**Cross beam for the rear casters of a 140 kg mobile robot**

- It rocks 2.5 degrees each way on a fore-and-aft pin, so both casters stay on the floor.
- Datum: pin axis, at the middle of the bearing block. Sizes in mm.
- Block: 50 square and 34 long, welded underneath; top face 25 up.
- Casters: 207 either side, 103 forward, mounting faces 25 up. M12 stems, 24 long; lock nuts 14.4 high.
- Chassis tub: 98 either side of centre, everywhere further forward than 25. Ears on its tail, out to 135, stop the swing from below.
- Scanner: a 94 cylinder, 223 to the right and 30 forward, from 35 up.
- Skirt: wall 27 aft, roof 53 up. The roof is open further forward than 28, out to 222 either side; the caster stems may rise into that opening. Ledge above the middle: 50 up; its two screws reach down to 46, at 70 either side and 12 forward.
- Two deck screws, 118 either side and 53 forward, are driven from below through this space.
- Worst load: 1520 N up and 1300 N aft at one caster, through its axle, 62.5 down and 65 forward.
- 400 a year.

The tub blocks the straight line between the casters, so the beam runs round its tail as a flat U, with 8 mm of room at each side. All mounting faces share one level, so a single plate does it, laser cut without bends or joints.

The section is 42 x 15 mm in S355. Beside the block, 182 mm from the caster, the step load gives 1520 x 182 / 1575 + 1300 x 182 / 4410 = 230 MPa, against 355. The twist there, 1300 x 95 - 1520 x 65 = 24700 N mm about the plate's middle, adds only 10 MPa of shear. S235 would be at its limit.

A 24 mm stem can't pass 15 mm of plate and still fill a 14.4 mm lock nut. Each nut therefore sits in a milled pocket, 30 mm wide and 7 mm deep, with 8 mm of steel left under it. The pocket also admits a socket.

Two 10 mm holes let a driver through to the deck screws. The arms turn outward ahead of the scanner and so clear its hood. The beam is welded to its block before the block is bored, then powder coated.

CAD program (FreeCAD, mm):

```python
"""Rocker beam. Joins the rear casters round the tub's tail, inside the rear scanner; their nuts sit in its pockets.

The origin is the robot's, on the floor between the drive wheels; the brief's datum lies at (0, 413, 125). z is up, forward is -y, right is -x.
"""

import math
import FreeCAD as App
import Part
from FreeCAD import Vector

CASTER_X, CASTER_Y = 207, 310
CASTER_HIGH = 150
PLATE_T = 8  # steel left under the caster nuts
ROCKER_Y = 413
ROCKER_W, ROCKER_T, ROCKER_CLEAR = 42, 15, 8  # its section, and its room beside the tub
CASTER_HOLE, NUT_POCKET_D, DRIVER_HOLE = 12.5, 30, 10
TUB_HALF = 98
TUB_FLANGE = 130
DECK_SCREW_X, DECK_SCREW_YS = TUB_FLANGE - 12, (-326, -215, -65, 60, 240, 360)
SIDES = (1, -1)


def both(half):
    return -half, half


def rod(d, z0, z1):
    """A cylinder on the z axis."""
    return Part.makeCylinder(d / 2, abs(z1 - z0), Vector(0, 0, min(z0, z1)))


def holes(seats, d, deep=12):
    """A hole under each seat."""
    return [rod(d, 1, -deep).translated(seat) for seat in seats]


def outline(corners, z=0):
    """A face through square corners (u, v, radius), at height z."""
    points = [Vector(u, v, z) for u, v, _ in corners]
    arcs = []
    for i, (_, _, radius) in enumerate(corners):
        corner = points[i]
        before = (points[i - 1] - corner).normalize()
        after = (points[(i + 1) % len(points)] - corner).normalize()
        middle = corner + (before + after) * (radius * (1 - math.sqrt(0.5)))
        arcs.append((corner + before * radius, middle, corner + after * radius))
    edges = []
    for i, arc in enumerate(arcs):
        edges.append(Part.LineSegment(arcs[i - 1][2], arc[0]).toShape())
        edges.append(Part.Arc(*arc).toShape())
    return Part.Face(Part.Wire(edges))


CASTER_SEATS = [Vector(side * CASTER_X, CASTER_Y, CASTER_HIGH) for side in SIDES]
DRIVER_WAYS = [Vector(x, DECK_SCREW_YS[-1], CASTER_HIGH + ROCKER_T) for x in both(DECK_SCREW_X)]  # to the rearmost deck screws

inside, tip = TUB_HALF + ROCKER_CLEAR, CASTER_X + ROCKER_W / 2
(front, back), (toe, heel) = ([y + edge for edge in both(ROCKER_W / 2)] for y in (ROCKER_Y, CASTER_Y))
half = [(inside, front, ROCKER_CLEAR), (inside, toe, 80), (tip, toe, 20), (tip, heel, 20), (inside + ROCKER_W, heel, 40), (inside + ROCKER_W, back, 40)]
beam = outline(half + [(-x, *rest) for x, *rest in half[::-1]], CASTER_HIGH).extrude(Vector(0, 0, ROCKER_T))
for seat in CASTER_SEATS:
    beam = beam.cut(rod(CASTER_HOLE, 0, PLATE_T).translated(seat))
    beam = beam.cut(rod(NUT_POCKET_D, PLATE_T, ROCKER_T).translated(seat))
for hole in holes(DRIVER_WAYS, DRIVER_HOLE, ROCKER_T):
    beam = beam.cut(hole)

result = beam
Part.show(result)
```
